A laboratory hot plate stands on three legs above a painted steel roof, which should stay cool. This part is the leg; 12,000 are needed a year.

- Datum: the roof's upper face. The flat pan under the plate is 16.8 mm above it.
- An M3 stud is welded to the pan at each leg and runs down through the roof to a nut with a spring washer. The stud's flange, 4.5 mm across and 0.8 mm thick, stands on the pan's underside.
- In the roof the stud passes a 3.4 mm hole at one leg and a slot 3.4 mm wide and 16 mm long, which runs out past the foot at both ends, at the other two, where the leg slides about 0.3 mm as the plate warms.
- Load: 15 N from the plate, at worst all on one leg, besides the nut's clamping.
- In use the pan is about 200 K hotter than the roof; in a fault the plate may reach 330 °C.

The leg has to hold heat back and is kept in compression by the stud through it, which takes the pull. That suits a ceramic. Steatite, dry pressed and fired, bears far more than 330 °C and conducts about 2.5 W/mK. One leg then passes 2.5 x 41e-6 x 200 / 0.0168 = 1.2 W, apart from what its stud carries.

It is a plain tube, 8 mm across and 16.8 mm long, with a 3.4 mm bore for the stud. There is no thread, which would be hard to press and quick to crack.

The upper end has a recess 5 mm across and 1.2 mm deep. The stud's flange lies inside it, so the leg bears on the flat pan and not on the flange. The smallest bearing face is at the foot, where a slot leaves about 15.7 mm² resting on the roof: 15 / 15.7 = 1 MPa from the plate's whole load. The outer edges are rounded to 0.5 mm, against chipping and so that the foot slides over the paint without scraping it.

The part in OpenSCAD (millimetres):

```openscad
// Standoff.

$fn = 96;

CLEAR_M3 = 3.4;  // clearance hole for M3
TOP_Z = 100;
PLATE_Z = 123;
PLATE_T = 0.8;
SPREADER_T = 1.2;
PAN_T = 1.2;
PACK_SPACER_L = 3;
PACK_Z = PLATE_Z - PLATE_T;
SPREADER_Z = PACK_Z - SPREADER_T;
PAN_Z = SPREADER_Z - PACK_SPACER_L - PAN_T;
STANDOFF_D = 8;
STANDOFF_H = PAN_Z - TOP_Z;

r = STANDOFF_D / 2;
bore = CLEAR_M3 / 2;
round_r = 0.5;    // outer edges, top and bottom
recess_r = 2.5;   // recess around the bore at the top
recess_h = 1.2;
eps = 0.01;

rotate_extrude()
    difference() {
        // body with rounded outer corners
        hull() {
            square([r - round_r, STANDOFF_H]);
            for (z = [round_r, STANDOFF_H - round_r])
                translate([r - round_r, z]) circle(round_r);
        }
        // bore
        translate([-eps, -eps])
            square([bore + eps, STANDOFF_H + 2 * eps]);
        // recess
        translate([-eps, STANDOFF_H - recess_h])
            square([recess_r + eps, recess_h + eps]);
    }
```
